Inside a turning feed drum, a wall must hold back 30 kg of feed and let one measured dose through per turn. The same wall passes the drive from a central tube to the shell.

The datum is the drum's axis. The shell's bore is 427.6 mm and the tube is 25 mm outside. The shell lies on rollers that leave it free along the axis, so only the wall and the tube hold it there. A ring, 60 mm across and 3 mm thick, stiffens the joint at the tube. Behind the wall a scroll strip forms a channel along the shell. The strip's outer face is at a radius of 173.8 mm, and the channel begins at angle 0. Ahead of the wall, a scoop plate stands along the line at 22 degrees and guides feed into the channel's first stretch.

Torque peaks at 80 N m. When a trailer brakes, the feed pushes with 100 N along the axis. Wet fish and hosing are daily. We build 200 a year.

The wall is a plain disc, 427.4 mm across, so it slides into the shell with 0.1 mm all round and can be welded there. A 25.2 mm hole takes the drive tube.

Its one opening lies at the rim, from 0 to 22 degrees and from a radius of 174 mm outward. That matches the start of the scroll's channel and ends at the scoop, so feed gets through only where the scoop sends it. The window is about 40 mm high and 75 mm long.

Thin sheet is enough. At the edge of the 60 mm stiffening ring, 80 N m makes a shear of 14 MPa in 1 mm. At the tube itself, without that ring, it would be 80 MPa. The feed's 100 N push is held at the tube, not at the rim, and bends the disc most at the edge of the ring: about 0.2 x 100 = 20 N mm per mm, or roughly 120 MPa in 1 mm. Stainless 304 yields at about 205 MPa.

Stainless 304 can be polished and hosed clean. Laser cutting gives disc, hole and window in one go.

CAD program (FreeCAD, mm):

```python
"""Baffle. Shuts the feed off from the outlet, but for one window at its rim.."""

import FreeCAD as App
import Part
from FreeCAD import Vector

THIN = 1
SHELL_T = 1.2
DRUM_D = 430
DRUM_R, DRUM_BORE_R = DRUM_D / 2, DRUM_D / 2 - SHELL_T
SCROLL_BENDS = ((173, 150), (120, 220))
BAFFLE_PLAY = 0.1
WINDOW_R = SCROLL_BENDS[0][0] + 1
WINDOW_ARC = 22
DRIVE_TUBE_D = 25


def sector(radius, t, arc):
    """A strip of a ring from the x axis round to an angle, from that radius outward."""
    wedge = Part.makeCylinder(radius + t, THIN, Vector(0, 0, 0), Vector(0, 0, 1), arc)
    return wedge.cut(Part.makeCylinder(radius, THIN))


baffle = Part.makeCylinder(DRUM_BORE_R - BAFFLE_PLAY, THIN)
baffle = baffle.cut(Part.makeCylinder(DRIVE_TUBE_D / 2 + BAFFLE_PLAY, THIN))
baffle = baffle.cut(sector(WINDOW_R, DRUM_R - WINDOW_R, WINDOW_ARC))

result = baffle.removeSplitter()
Part.show(result)
```
